The upper end of a light telescopic strut on a prosthetic ankle needs a pivot: a barrel 5.0 mm in outside diameter, ending 2.2 mm below the pin's axis, has to turn on a hardened 3 mm pin held in a fork. The fork's gap is 6.7 mm wide and its upright floor lies 4.5 mm behind the pin's axis, the strut runs forward and down from the pin, 36° below level with the ankle at rest, and swings by up to 29° either way at each step with less than 2 N along it, and no one will oil it. Production is 25 a year.

With 2 N there is no strength to find, only smooth running and small size. Brass runs on hardened steel without oil at this load, and C360 bar turns cleanly, so the eye needs no bush.

The bar is 6.5 mm in diameter, which leaves 0.1 mm on each side in the fork. A socket of 5.05 mm, 4 mm deep, takes the barrel with room for glue, inside a wall of 0.7 mm. The cross hole is reamed to 3.03 mm.

The top ends 3.25 mm above the pin, and its corner is rounded at 2 mm. The top's furthest point is then 3.8 mm from the pin's axis, so it swings past the fork's floor at 4.5 mm without touching. The socket's end is 7.0 mm from the axis, but it points forward: even with the strut at its steepest, 65° below level, it reaches only 0.3 mm behind the axis.

CAD program (CadQuery, mm):

```python
"""Strut eye."""

import cadquery as cq

SMALL_PIN_D = 3
BARREL_D = 5
EYE_D, EYE_SEAT, EYE_SOCKET = 6.5, 2.2, 4

EYE_MOUTH = -EYE_SEAT - EYE_SOCKET

eye = (
    cq.Workplane("XY", origin=(0, 0, EYE_MOUTH))
    .circle(EYE_D / 2)
    .extrude(EYE_D / 2 - EYE_MOUTH)
    .faces(">Z")
    .edges()
    .fillet(2)
)
socket = cq.Workplane("XY", origin=(0, 0, EYE_MOUTH)).circle((BARREL_D + 0.05) / 2).extrude(EYE_SOCKET)
pin_hole = cq.Workplane("XZ").circle((SMALL_PIN_D + 0.03) / 2).extrude(EYE_D, both=True)

result = eye.cut(socket).cut(pin_hole)
```
